Someone reaching behind a rack has to find this release tab by touch and sight and press it sideways with one finger, at up to 20 N. It goes on the end of a hardened steel blade, 0.7 thick and 11 high, with two through holes of 3 diameter. Take the blade's end as datum: the holes are 4 and 10 back from it, on the blade's middle line, and the blade widens to 15 high 13.8 back and bends away to the right 15.3 back. To the left, a mains plug's side can stand 2 from the blade's middle plane; the cord is pulled out before the tab is pressed. The finger comes from the right. The tab may stand up to 9 beyond the blade's end, and 10 above and below its middle line. Warm exhaust air passes close by, and the plastic must be flame-retardant. 200,000 a year.

The blade is too thin to press on, so the tab is moulded straight over its end in PC-ABS V0, in a bright teal that shows against steel. Plastic fills the two 3 mm holes and locks the tab on, with no glue or clip.

The plug sets the thickness: 1.9 each side of the blade's middle plane, 3.8 in all, which leaves 0.1 to the plug and 1.55 of plastic over each face of the steel. The tab is 18.8 long and 18 high, so a fingertip covers it easily. It starts 14.3 from the blade's end, which leaves 1 of flat strip for the mould to close on. A tab 1 longer would start right where the blade's bend ends, 15.3 back, and the mould would have to close on the curve.

The mould parts in the blade's middle plane, with 2° of draft both ways. Edges are rounded by 0.8. Three curved grooves, 0.25 deep, mark the right face, where the finger presses.

The part in CadQuery (millimetres):

```python
"""Latch tab.

The middle of the blade's end is at x = 68, y = -23, z = 18.4.
x points right, to the finger, y back along the blade and z up.
"""

import math

import cadquery as cq

LATCH_T, LATCH_H, LATCH_Z = 0.7, 15, 18.4
CRANK_Y, SHOULDER_Y, BLADE_TIP = -6.2, -9.2, -23
PAD_X = 68
PAD_T, PAD_H, PAD_YS = 3.8, 18, (-8.7, -27.5)  # leaves 1 of flat blade before the bend, for the mould to close on
GROOVE_Y, GROOVE_PITCH, GROOVE_H, GROOVE_BOW = -10.8, 5, 12, 3
GROOVE_W, GROOVE_DEPTH = 0.7, 0.25


def make_blade():
    """The end of the latch that sits in the tab."""
    shoulder, wide, narrow = SHOULDER_Y, LATCH_H / 2, 5.5
    return (
        cq.Workplane("YZ", origin=(PAD_X - LATCH_T / 2, 0, LATCH_Z))
        .polyline([
            (CRANK_Y, -wide), (CRANK_Y, wide), (shoulder, wide), (shoulder, narrow),
            (BLADE_TIP, narrow), (BLADE_TIP, -narrow), (shoulder, -narrow), (shoulder, -wide),
        ])
        .close()
        .pushPoints([(BLADE_TIP + 4, 0), (BLADE_TIP + 10, 0)])  # keys for the tab
        .circle(1.5)
        .extrude(LATCH_T)
        .edges("|X")
        .edges(cq.selectors.BoxSelector(
            (PAD_X - 1, shoulder - 0.1, LATCH_Z - narrow - 0.1),
            (PAD_X + 1, shoulder + 0.1, LATCH_Z + narrow + 0.1),
        ))
        .fillet(0.5)
    )


def make_groove():
    """An arc-shaped slot with round ends, sunk from the face of the tab."""
    half, w = GROOVE_H / 2, GROOVE_W / 2
    radius = (half**2 + GROOVE_BOW**2) / (2 * GROOVE_BOW)
    angle = math.asin(half / radius)
    dy, dz = w * math.cos(angle), w * math.sin(angle)
    return (
        cq.Workplane("YZ", origin=(PAD_X + PAD_T / 2, GROOVE_Y, LATCH_Z))
        .moveTo(-dy, -half - dz)
        .threePointArc((-GROOVE_BOW - w, 0), (-dy, half + dz))
        .tangentArcPoint((dy, half - dz), relative=False)
        .threePointArc((-GROOVE_BOW + w, 0), (dy, -half + dz))
        .tangentArcPoint((-dy, -half - dz), relative=False)
        .close()
        .extrude(-GROOVE_DEPTH)
    )


outline = cq.Sketch().rect(PAD_YS[0] - PAD_YS[1], PAD_H).vertices().fillet(2)
tab = (
    cq.Workplane("YZ", origin=(PAD_X, sum(PAD_YS) / 2, LATCH_Z))
    .placeSketch(outline)
    .extrude(PAD_T / 2, both=True, taper=2)
    .faces("<X or >X")
    .edges()
    .fillet(0.8)
)

groove = make_groove()
for k in range(3):
    tab = tab.cut(groove.translate((0, -k * GROOVE_PITCH, 0)))

result = tab.cut(make_blade())
```
